A heavy stop lever swings on an upright pin whose foot stands in a casting. The pin's upper end needs support as well, or a crash would bend it over. Datum: pin axis, z = 0 on the two milled seats; millimetres.

- Pin: 23.9 across up to its end at z = 10, above a 34 collar that ends 0.4 below z = 0. It must not be able to rise.
- Seats: one on each side, with M12 threads at (−5, ±108) and (−5, ±138), 23 deep.
- The lever turns between the seats; its top is at z = −6.
- Force from the pin in a crash: 23 kN, level, 26° off the y axis to either side.
- Open to splashes. 1,000 pieces a year.

The force lies in the plane of the seats, so a flat plate across them takes it edgewise. I cut it by laser from 10 mm mild steel, ream the 24 mm pin hole and zinc-plate it.

The plate is 310 mm long, 35 mm wide at the ends and about 46 mm at the pin, where the hole weakens it. Two screws on each side hold the ends against turning. Across the plate the crash gives 23 × sin 26° = 10.1 kN. Even if the ends could turn, that is 10.1 × 216 / 4 = 545 N m over the 216 mm between the inner screws, or about 180 MPa at the pin hole. The pull along the plate, 21 kN shared by both halves, adds about 45 MPa. The sum stays below the steel's 235 MPa yield.

On the pin, 23 kN over 24 × 10 mm is 96 MPa. The hole passes the pin's end but not its collar, so the plate also keeps the pin down.

CAD program (FreeCAD, mm):

```python
"""Dog bridge."""

import math
import FreeCAD as App
import Part
from FreeCAD import Vector

CLEAR = {3: 3.4, 4: 4.5, 5: 5.5, 6: 6.6, 8: 9, 10: 11, 12: 13.5, 16: 17.5}
PIVOT_D = 24
BRIDGE_T = 10
BRIDGE_SCREWS = [(-5, hand * y) for hand in (-1, 1) for y in (108, 138)]


def eased(corners):
    """The three points of the arc at each corner (u, v, radius)."""
    out = []
    for k, (u, v, radius) in enumerate(corners):
        here = Vector(u, v, 0)
        a, b = ((Vector(*corners[j % len(corners)][:2], 0) - here).normalize() for j in (k - 1, k + 1))
        half = a.getAngle(b) / 2
        crown = here + (a + b).normalize() * (radius / math.sin(half) - radius)
        leg = radius / math.tan(half)
        out.append((here + a * leg, crown, here + b * leg))
    return out


def outline(corners):
    arcs = eased(corners)
    edges = []
    for points, following in zip(arcs, arcs[1:] + arcs[:1]):
        edges.append(Part.Arc(*points).toShape())
        edges.append(Part.LineSegment(points[-1], following[0]).toShape())
    return Part.Face(Part.Wire(edges))


corners = [(-23, -155, 10), (12, -155, 10), (24, 0, 200), (12, 155, 10), (-23, 155, 10)]
bridge = outline(corners).extrude(Vector(0, 0, BRIDGE_T))

holes = [Part.makeCylinder(CLEAR[12] / 2, BRIDGE_T + 2, Vector(x, y, -1)) for x, y in BRIDGE_SCREWS]
pivot = Part.makeCylinder(PIVOT_D / 2, BRIDGE_T + 2, Vector(0, 0, -1))

result = bridge.cut([*holes, pivot])
Part.show(result)
```
